Under each arm of a 40.5 g toy quadcopter, one cover encloses the motor, serves as a leg and lets a lamp in the arm shine through. From the motor's axis and the arm's underside: the can is 7 mm across and reaches 16.3 down, its end cap recessed 0.4, with leads leaving there toward the arm. A sleeve 9 mm across surrounds it for the top 5.5 mm, with a catch on each side whose ledge is 3.9 down. A 4.7 mm bearing boss stands 5.8 outboard, equally deep. A rubber foot fills the last 4 of the 23 mm to the floor. The belly can trap a tongue under 4.7 mm wide and 1.1 thick, from 19 mm inboard. A guard's three 1.4 x 3 mm pegs enter from above at 15.5 outboard, and at 5.4 outboard and 8.1 to each side, at about 12 N each. It must survive 1.5 m falls. Yearly: 800,000, alike at all corners.

Light must pass and a fall may land on one leg, so the pod is smoked polycarbonate, injection moulded in a polished tool, with a wall of about 1.05 mm. It keeps this thickness down to the pod's floor and stands clear of the can, since a plain bore round the can's lower end would leave up to 3 mm of plastic outboard of it, likely to sink in the polished face. Four ribs reach in from the wall to hold the can. They are 0.5 to 0.7 mm thick, about two thirds of the wall at most, so that they hardly draw it in. Separate pockets would have no room beside the bore.

It tapers down 19 mm to a 3 mm spigot for the foot. Flats on the ribs' ends, 6.95 mm apart, steady the can's lower end. That grip is light, because polycarbonate cracks under lasting hoop stress. A 1.4 mm peg stands 0.3 mm under the end cap and backs it, and the wires rise between the two ribs on the arm's side.

Two windows take the sleeve's catches, each formed by a slide. A cover 1.1 mm thick runs inward under the arm and ends in the tongue.

Three ears take the guard's pegs. The outer hole is round and locates. The side slots point at it and allow 0.2 mm of pitch error either way. Narrow ribs leave 1.3 mm between them and grip the pegs, so the guard needs no screws.

The part in FreeCAD (millimetres):

```python
"""Motor pod."""

import math

import FreeCAD as App
import Part
from FreeCAD import Vector

ROTOR_R = 50
SEAM_Z = 23  # underside of the arms
WALL = 1.05
DRAFT = 1
SHUT_OFF = 3  # degrees, where steel closes on steel
MODULE = 0.4
PINION_TEETH, GEAR_TEETH = 8, 21  # their centres leave a full wall between motor and bushes
MOTOR_R = ROTOR_R - MODULE * (PINION_TEETH + GEAR_TEETH) / 2
MOTOR_D, MOTOR_L, MOTOR_Z = 7, 16, 22.7  # MOTOR_Z: the can's front face
MOTOR_CAP_IN = 0.4
GRIP = 0.1  # interference of the press fits, on flats and ribs that crush
CRUSH_W, CRUSH_PLAY, CRUSH_RAMP = 0.3, 0.04, 0.4  # a rib's width, the bore's play beside it, and the slope that leads onto it
HEAD_RIM = [(40.1, 4.7), (43.9, 6.2), (50.1, 6.6), (54.5, 3.9)]
SLEEVE_Z, SLEEVE_D = 17.5, 8.8
SEAT_D, SEAT_DRAFT = 7.04, 0.8
CATCH = [(43.2, 4.9), (45.8, 5.4)]
CATCH_Z = 19.1
CATCH_PLAY = 0.12
STUB_R = 25
POD = [
    (4.0, [(39.5, 0), (39.5, 1.3), (40.8, 3.2), (43.2, 4.1), (45.6, 4.1), (48.0, 3.1), (49.2, 1.2), (49.2, 0)]),
    (6.5, [(38.5, 0), (38.5, 1.4), (40.2, 3.6), (43.1, 4.8), (45.8, 4.8), (48.5, 3.5), (49.8, 1.3), (49.8, 0)]),
    (10.5, [(37.8, 0), (37.8, 1.5), (39.9, 3.9), (43.1, 5.2), (46.1, 5.2), (49.1, 3.7), (50.5, 1.3), (50.5, 0)]),
    (15.0, [(36.9, 0), (36.9, 1.8), (39.9, 4.1), (43.2, 5.6), (47.0, 5.7), (50.9, 3.7), (52.6, 1.3), (52.6, 0)]),
    (18.0, [(36.0, 0), (36.0, 2.1), (39.9, 4.3), (43.4, 5.8), (48.0, 6.1), (52.4, 3.8), (54.4, 1.2), (54.4, 0)]),
    (20.5, [(33.8, 0), (33.8, 2.4), (40.0, 4.5), (43.6, 6.0), (49.4, 6.3), (53.7, 3.8), (56.2, 1.2), (56.2, 0)]),
    (SEAM_Z, [(29.6, 0), (29.6, 2.6), *HEAD_RIM, (57.1, 1.2), (57.1, 0)]),
]
POD_SEAT_Z, POD_WELL_D, POD_PEG_D = 11, 5, 1.4
POD_RIB_W = 0.5  # at the top of the ribs that hold the can; thinner than the wall, so that they hardly sink its polished face
POD_GRIP = 0.05  # light, since polycarbonate cracks under a lasting hoop stress
BACKING_GAP = 0.3  # under the motor's end cap
COVER_T, COVER_HALF = 1.1, 3.35
TONGUE_R, TONGUE_HALF = 22, 1.9  # the tongue lies between the rounded corners of the belly's trough
EARS = [(49.6, -8.1), (59.7, 0), (49.6, 8.1)]
EAR_D, EAR_Z, EAR_WEB = 3.6, 19.6, 1.6
EAR_WEB_Z = [21, 20, 21]
PEG_D = 1.4
EAR_HOLE_L, EAR_LAND, EAR_RIB_W, EAR_RELIEF_D = 1.8, 1.3, 0.2, 1.6
EAR_SLOT, EAR_RELIEF_SLOT, EAR_LEAD_IN = 0.4, 0.3, 0.2  # the slots' lengths between centres, and the chamfer at each mouth
SPIGOT_D = 3
SPIGOT_L = 2.5


def tan(degrees):
    return math.tan(math.radians(degrees))


def turned(shape, angle):
    """A copy turned about the z axis."""
    return shape.rotated(Vector(0, 0, 0), Vector(0, 0, 1), angle)


def smooth(points):
    """A cubic curve that its control points guide."""
    spans = len(points) - 3
    curve = Part.BSplineCurve()
    curve.buildFromPolesMultsKnots(points, [4] + [1] * (spans - 1) + [4], list(range(spans + 1)), False, 3)
    return curve.toShape()


def inset(rows, wall):
    """Rows of (level, control points) moved inward by a wall; the solid lies left of the points' way."""
    moved = []
    for k, (level, points) in enumerate(rows):
        (low, before), (high, after) = rows[max(k - 1, 0)], rows[min(k + 1, len(rows) - 1)]
        row = []
        for i, point in enumerate(points):
            along = Vector(*points[min(i + 1, len(points) - 1)]) - Vector(*points[max(i - 1, 0)])
            along.normalize()
            inward = Vector(-along.y, along.x, 0)
            slope = (Vector(*after[i]) - Vector(*before[i])).dot(inward) / (high - low)
            shifted = Vector(*point) + inward * (wall * min(math.hypot(1, slope), 2.2))
            row.append((shifted.x, shifted.y))
        moved.append((level, row))
    return moved


def plan_loft(rows):
    """A solid through level outlines, each given by the control points of its +y half."""
    sections = []
    for z, points in rows:
        halves = [smooth([Vector(x, side * y, z) for x, y in points]) for side in (1, -1)]
        sections.append(Part.Wire(halves))
    return Part.makeLoft(sections, True, False, False, 8)


def plan_inset(rows, wall):
    return [(z, points[::-1]) for z, points in inset([(z, points[::-1]) for z, points in rows], wall)]


def cone(x, y, z, d, to_z, draft=DRAFT):
    """A round of diameter d at z that widens by its draft toward to_z."""
    length = abs(to_z - z)
    way = Vector(0, 0, 1 if to_z > z else -1)
    if not draft:
        return Part.makeCylinder(d / 2, length, Vector(x, y, z), way)
    return Part.makeCone(d / 2, d / 2 + length * tan(draft), length, Vector(x, y, z), way)


def block(x0, x1, y0, y1, z, to_z, draft=DRAFT):
    """A rectangle at z that widens by its draft toward to_z."""
    frames = []
    for level, more in ((z, 0), (to_z, abs(to_z - z) * tan(draft))):
        corners = [
            Vector(x0 - more, y0 - more, level),
            Vector(x1 + more, y0 - more, level),
            Vector(x1 + more, y1 + more, level),
            Vector(x0 - more, y1 + more, level),
        ]
        frames.append(Part.makePolygon(corners + corners[:1]))
    return Part.makeLoft(frames, True, True)


def lead_in(x, y, z, d, way, size=0.2):
    """The chamfer at the mouth of a hole that runs up (1) or down (-1) from z."""
    return Part.makeCone(d / 2 + size, d / 2 - size, 2 * size, Vector(x, y, z), Vector(0, 0, way))


def motor_seat(floor, mouth, grip=GRIP):
    """A bore with four flats that crush on the can toward its floor."""
    half = (MOTOR_D - grip) / 2
    flats = turned(block(-half, half, -half, half, floor, mouth, SEAT_DRAFT), 45)
    return cone(0, 0, floor, SEAT_D, mouth, SEAT_DRAFT).common(flats).translated(Vector(MOTOR_R, 0, 0))


def crush_bore(d, grip, mouth, land, floor, width=CRUSH_W):
    """A bore that clears a pin of diameter d, but for three ribs, one of them on +x, that grip it from land to floor."""
    slope = math.degrees(math.atan2((grip + CRUSH_PLAY) / 2, CRUSH_RAMP))
    # A quarter turn keeps the seams of the crests off the ribs
    crests = [turned(crest, 90) for crest in (cone(0, 0, land, d - grip, floor, 0), cone(0, 0, land, d - grip, mouth, slope))]
    ribs = [turned(block(d / 4, d, -width / 2, width / 2, floor, mouth, 0), angle).cut(crests) for angle in (0, 120, 240)]
    return cone(0, 0, floor, d + CRUSH_PLAY, mouth, 0).cut(ribs)


def slot(length, z, d, to_z, draft=DRAFT):
    """A slot along x, d wide at z and length between its centres, that widens by its draft toward to_z."""
    outlines, half = [], length / 2
    for level, r in ((z, d / 2), (to_z, d / 2 + abs(to_z - z) * tan(draft))):
        a, b = Vector(half, -r, level), Vector(half, r, level)
        c, e = Vector(-half, r, level), Vector(-half, -r, level)
        outlines.append(Part.Wire([
            Part.Arc(a, Vector(half + r, 0, level), b).toShape(),
            Part.LineSegment(b, c).toShape(),
            Part.Arc(c, Vector(-half - r, 0, level), e).toShape(),
            Part.LineSegment(e, a).toShape(),
        ]))
    return Part.makeLoft(outlines, True, True)


def crush_slot(d, grip, mouth, land, floor, length, width):
    """A slot along x that clears a pin of diameter d, but for a flat rib on each side that grips it anywhere along its length."""
    slope, half = math.degrees(math.atan2((grip + CRUSH_PLAY) / 2, CRUSH_RAMP)), (d - grip) / 2
    crests = [block(-d, d, -half, half, land, floor, 0), block(-d, d, -half, half, land, mouth, slope)]
    ribs = block(-(length + width) / 2, (length + width) / 2, -d, d, floor, mouth, 0).cut(crests)
    return slot(length, mouth, d + CRUSH_PLAY, floor, 0).cut(ribs)


def catch_window(side, to_t=7):
    """Through the pod's wall; it widens outward."""
    frames, start = [], SLEEVE_D / 2 - 0.3
    for t in (start, to_t):
        more = CATCH_PLAY + (t - SLEEVE_D / 2) * tan(SHUT_OFF)
        inner, outer, low, high = CATCH[0][0] - more, CATCH[1][0] + more, SLEEVE_Z + CATCH_PLAY - more, CATCH_Z + more
        corners = [Vector(inner, side * t, low), Vector(outer, side * t, low), Vector(outer, side * t, high), Vector(inner, side * t, high)]
        frames.append(Part.makePolygon(corners + corners[:1]))
    return Part.makeLoft(frames, True, True)


def pod_room():
    """The room within the wall, down to the floor. It leaves a cross at the can's lower end, which the motor's seat cuts into four ribs."""
    bar = block(-MOTOR_D, MOTOR_D, -POD_RIB_W / 2, POD_RIB_W / 2, POD_SEAT_Z, POD[0][0])
    cross = [turned(bar, angle).translated(Vector(MOTOR_R, 0, 0)) for angle in (45, 135)]
    return plan_loft(plan_inset(POD, WALL)).common(block(0, 70, -10, 10, POD[0][0] + WALL, SEAM_Z + 1, 0).cut(cross))


def make_pod():
    """In the frame of its arm: x runs outward from the aircraft's middle and z up from the floor. The motor's axis is at x = 44.2, the arm's underside at z = 23."""
    floor, cap = POD[0][0] + WALL, MOTOR_Z - MOTOR_L + MOTOR_CAP_IN - BACKING_GAP
    parts = [
        block(STUB_R + 0.3, 40, 0.1 - COVER_HALF, COVER_HALF - 0.1, SEAM_Z - COVER_T, SEAM_Z, 5),
        block(TONGUE_R, STUB_R + 1, -TONGUE_HALF, TONGUE_HALF, SEAM_Z - COVER_T, SEAM_Z, 5),
    ]
    for (r, t), web_z in zip(EARS, EAR_WEB_Z):
        ear = cone(r, t, EAR_Z, EAR_D - 0.1, SEAM_Z)
        parts.append(ear.makeFillet(0.3, [e for e in ear.Edges if e.CenterOfMass.z < EAR_Z + 0.1]))
        reach = Vector(r - EARS[0][0], t, 0)
        web = block(4, reach.Length, -EAR_WEB / 2, EAR_WEB / 2, web_z, SEAM_Z)
        parts.append(turned(web, math.degrees(math.atan2(reach.y, reach.x))).translated(Vector(EARS[0][0], 0, 0)))
    spigot = cone(MOTOR_R, 0, POD[0][0], SPIGOT_D, POD[0][0] - SPIGOT_L, 0)
    parts.append(spigot.makeChamfer(0.3, [e for e in spigot.Edges if e.CenterOfMass.z < POD[0][0] - SPIGOT_L + 0.1]))
    pod = plan_loft(POD)
    for part in parts:
        pod = pod.fuse(part).removeSplitter()
    pod = pod.cut(pod_room())
    # The motor's seat between the ribs, the well under it, and the peg that backs its end cap
    pod = pod.cut(motor_seat(MOTOR_Z - MOTOR_L - BACKING_GAP - 0.1, POD_SEAT_Z, POD_GRIP))
    pod = pod.cut(cone(MOTOR_R, 0, floor, POD_WELL_D, cap)).removeSplitter()
    pod = pod.fuse(cone(MOTOR_R, 0, cap, POD_PEG_D, floor))
    pod = pod.cut([catch_window(side) for side in (1, -1)])
    ledge = SEAM_Z - EAR_HOLE_L
    grip = (PEG_D, GRIP, SEAM_Z, ledge + EAR_LAND, ledge)
    hole = [crush_bore(*grip, EAR_RIB_W), lead_in(0, 0, SEAM_Z, PEG_D, -1, EAR_LEAD_IN), cone(0, 0, ledge, EAR_RELIEF_D, EAR_Z)]
    long_hole = [
        crush_slot(*grip, EAR_SLOT, EAR_RIB_W),
        slot(EAR_SLOT, SEAM_Z - 2 * EAR_LEAD_IN, PEG_D - 2 * EAR_LEAD_IN, SEAM_Z, 45),
        slot(EAR_RELIEF_SLOT, ledge, EAR_RELIEF_D, EAR_Z),
    ]
    pod = pod.cut([room.translated(Vector(*EARS[1])) for room in hole])
    for r, t in EARS[::2]:
        toward = math.degrees(math.atan2(EARS[1][1] - t, EARS[1][0] - r))
        pod = pod.cut([turned(room, toward).translated(Vector(r, t, 0)) for room in long_hole])
    return pod


result = make_pod()
Part.show(result)
```
